- Needed: 100,000 covers a year to close the underside of a steering servo that hangs in a chassis.
- Datum: z = 0 at the seam with the middle case; output axis x = y = 0. The cover may reach down to z = -8.5.
- Middle case's edge: 40.04 x 19.64 mm outside, centred at y = -10, wall 1.0 mm.
- Motor 17 mm across at y = -20.15; its tail and tags reach z = -4.2. Its capacitor, a 4 mm disc lying flat at x = 0, y = -11.15, reaches z = -4.4.
- Four screws 2 x 32 mm at x = ±7.6, y = 7.7 and -27.7, heads 3.8 x 1.66 mm, driven from below. Their pilot holes in the top case run from z = 20.6 to 28.6. No head may stand out.
- Rubber grommet at the +y end: neck 7.0 wide, 2.8 high when free, to be squeezed to 2.4; centre z = -0.6. The middle case gives 0.6 mm of that height.
- Dust, damp, drops in the box.

The motor's tail and its capacitor set the depth. A 1.2 mm floor placed 0.3 mm below the tail, and so 0.1 mm below the capacitor, puts the base at z = -5.7, well inside the limit. Soldering does not hold the disc to 0.1 mm, and one that hangs lower would be pressed by the floor. The floor should therefore get a hollow under it, 6 mm across and 0.3 mm deep, which leaves 0.9 mm of ABS and gives the disc 0.4 mm. The shape is a shallow open tray, so a two-plate mould in ABS makes it without slides.

The screw heads bear at z = -4.0, which gives 32 - 4.0 - 20.6 = 7.4 mm of thread in the top case and keeps the tips off the ends of their holes. Corner reliefs 1.7 mm deep hide the 1.66 mm heads. Solid posts carry the clamping force from the heads to the seam; the two at the motor's end are opened toward it.

Six tongues, 0.8 mm thick and 1.0 mm high, enter the middle case with 0.1 mm of play and locate the cover. The notch at the lead's end is 1.8 mm deep. With the 0.6 mm above, closing the cover squeezes the grommet's neck by 0.4 mm.

The model, in FreeCAD:

```python
"""Bottom cover. Here z = 0 is its underside; the seam, the brief's datum, lies at z = 5.7."""

import math

import FreeCAD as App
import Part
from FreeCAD import Vector

DRAFT, FREE_DRAFT = 0.5, 3
SLOPE = math.tan(math.radians(DRAFT))
WIDTH, LENGTH, CORNER_R = 20.0, 40.4, 0.7
OUTPUT_TO_END = 10.2
MID_Y = OUTPUT_TO_END - LENGTH / 2
COVER_H, MIDDLE_H = 5.7, 20.6
TAPER = MIDDLE_H * SLOPE  # by this much each side draws in toward the lower seam
WALL = 1.2
SKIRT_T = 1.0
SCREW_GRID = (15.2, 35.4)
SCREW_HOLE_D = 2.2
TONGUE_H = 1.0
TONGUE_T = 0.8
END_TONGUE_X = 4.2
END_TONGUE_L = 1.6
MESH_1_CENTRES = 8.85
MESH_4_CENTRES = 11.3
CENTRE_Y = -MESH_4_CENTRES
MOTOR_Y = CENTRE_Y - MESH_1_CENTRES
EDGE_R = 0.3
FINE_R = 0.15
POST_R = 2.1
POCKET_PLAY = 0.1
BEVEL_H, BEVEL_W = 3.1, 0.6
RELIEF_R, RELIEF_H = 2.5, 1.7
COVER_TONGUE_Y, COVER_TONGUE_L, COVER_TONGUE_PLAY = (-13.0, 3.25), 4.0, 0.1
FOOT_RUN_ON = 0.7  # beside a screw post, a tongue's foot runs on into it
MOTOR_D = 17.0
NECK_W = 7.0
NECK_H = 2.4
EXIT_Y, EXIT_Z = OUTPUT_TO_END - TAPER, 5.1
SCREW_SPOTS = [(sx * SCREW_GRID[0] / 2, MID_Y + sy * SCREW_GRID[1] / 2) for sx in (-1, 1) for sy in (-1, 1)]


def edges_at(shape, z):
    return [e for e in shape.Edges if all(abs(v.Z - z) < 1e-3 for v in e.Vertexes)]


def rounded_rectangle(x, y, z, width, length, radius):
    """A wire centred on x, y at height z."""
    arcs = []
    for sx, sy, start in ((1, 1, 0), (-1, 1, 90), (-1, -1, 180), (1, -1, 270)):
        centre = Vector(x + sx * (width / 2 - radius), y + sy * (length / 2 - radius), z)
        arcs.append(Part.makeCircle(radius, centre, Vector(0, 0, 1), start, start + 90))
    edges = []
    for i, arc in enumerate(arcs):
        line = Part.LineSegment(arcs[i - 1].Vertexes[-1].Point, arc.Vertexes[0].Point)
        edges += [line.toShape(), arc]
    return Part.Wire(edges)


def rounded_block(x, y, z, width, length, radius, height, taper=0):
    """A block with rounded corners whose sides draw in by taper degrees on the way up."""
    inset = height * math.tan(math.radians(taper))
    bottom = rounded_rectangle(x, y, z, width, length, radius)
    top = rounded_rectangle(x, y, z + height, width - 2 * inset, length - 2 * inset, radius - inset)
    return Part.makeLoft([bottom, top], True, True)


def plan(z, inset=0.0, corner=CORNER_R):
    """The case's outline, drawn in by inset."""
    return rounded_rectangle(0, MID_Y, z, WIDTH - 2 * inset, LENGTH - 2 * inset, corner)


def corners(z, radius, height, taper=0):
    """The four corners of the case, each reaching radius past its screw."""
    width, length = WIDTH - SCREW_GRID[0] + 2 * radius, LENGTH - SCREW_GRID[1] + 2 * radius
    return [
        rounded_block(sx * WIDTH / 2, MID_Y + sy * LENGTH / 2, z, width, length, radius, height, taper)
        for sx in (-1, 1)
        for sy in (-1, 1)
    ]


def slot(start, end, width, height):
    """An upright slot with round ends centred on start and end."""
    along = (end - start).normalize() * (width / 2)
    side = Vector(-along.y, along.x, 0)
    wire = Part.Wire([
        Part.LineSegment(start - side, end - side).toShape(),
        Part.Arc(end - side, end + along, end + side).toShape(),
        Part.LineSegment(end + side, start + side).toShape(),
        Part.Arc(start + side, start - along, start - side).toShape(),
    ])
    return Part.Face(wire).extrude(Vector(0, 0, height))


def grommet_notch(seam_z, way):
    """One half of the opening for the grommet's neck; way is +1 above the lower seam and -1 below it."""
    depth = EXIT_Z + way * NECK_H / 2 - COVER_H
    sections = []
    for z, inset in ((seam_z, 0), (seam_z + depth, abs(depth) * SLOPE)):
        x, y = NECK_W / 2 - inset, 2 * WALL - inset
        sections.append(Part.makePolygon([
            Vector(-x, EXIT_Y - y, z),
            Vector(x, EXIT_Y - y, z),
            Vector(x, EXIT_Y + y, z),
            Vector(-x, EXIT_Y + y, z),
            Vector(-x, EXIT_Y - y, z),
        ]))
    return Part.makeLoft(sections, True, True)


foot, inside = TAPER + (COVER_H - BEVEL_H) * SLOPE, TAPER + SKIRT_T + COVER_TONGUE_PLAY
inner_x, inner_y = WIDTH / 2 - inside, MID_Y - LENGTH / 2 + inside
part = Part.makeLoft([plan(0, foot + BEVEL_W), plan(BEVEL_H, foot, CORNER_R - TAPER), plan(COVER_H, TAPER, CORNER_R - TAPER)], True, True)

# Hollow, with a post over each screw head; two are opened toward the motor
hollow = Part.makeLoft([plan(WALL, foot + SKIRT_T + BEVEL_W * (1 - WALL / BEVEL_H)), plan(BEVEL_H, foot + SKIRT_T), plan(COVER_H, TAPER + SKIRT_T)], True, True)
hollow = hollow.makeFillet(EDGE_R, edges_at(hollow, WALL))
for block in corners(WALL, RELIEF_R + WALL, RELIEF_H):
    hollow = hollow.cut(block)
for post in corners(WALL, POST_R, COVER_H, DRAFT):
    hollow = hollow.cut(post)
part = part.cut(hollow)

opening_z = RELIEF_H + WALL
motor = Vector(0, MOTOR_Y, opening_z)
opening = Part.makeCylinder(MOTOR_D / 2 + 2 * POCKET_PLAY, COVER_H - opening_z, motor)
for x, y in SCREW_SPOTS[::2]:
    opening = opening.fuse(slot(Vector(x, y, opening_z), motor, SCREW_HOLE_D + POCKET_PLAY, COVER_H - opening_z))
part = part.cut(opening.removeSplitter())
part = part.cut(grommet_notch(COVER_H, -1)).removeSplitter()

# Tongues that locate it in the middle case
for z, height, over, run_on, taper in ((WALL, COVER_H - WALL, EDGE_R, FOOT_RUN_ON, DRAFT), (COVER_H, TONGUE_H, 0, 0, FREE_DRAFT)):
    tongues = []
    for side in (-1, 1):
        for y, longer in zip(COVER_TONGUE_Y, (0, run_on)):
            tongues.append(rounded_block(
                side * (inner_x - (TONGUE_T - over) / 2), y + longer / 2, z,
                TONGUE_T + 2 * over, COVER_TONGUE_L + over + longer, EDGE_R, height, taper))
        tongues.append(rounded_block(
            side * (END_TONGUE_X + run_on / 2), inner_y + (TONGUE_T - over) / 2, z,
            END_TONGUE_L + over + run_on, TONGUE_T + 2 * over, EDGE_R, height, taper))
    part = part.multiFuse(tongues).removeSplitter()

# Corner reliefs for the screw heads
for relief in corners(0, RELIEF_R, RELIEF_H):
    part = part.cut(relief)
for x, y in SCREW_SPOTS:
    mouth = Vector(x, y, RELIEF_H)
    part = part.cut(Part.makeCylinder(SCREW_HOLE_D / 2, COVER_H - RELIEF_H, mouth))
    part = part.cut(Part.makeCone(SCREW_HOLE_D / 2 + FINE_R, SCREW_HOLE_D / 2, FINE_R, mouth))

result = part.removeSplitter()
Part.show(result)
```
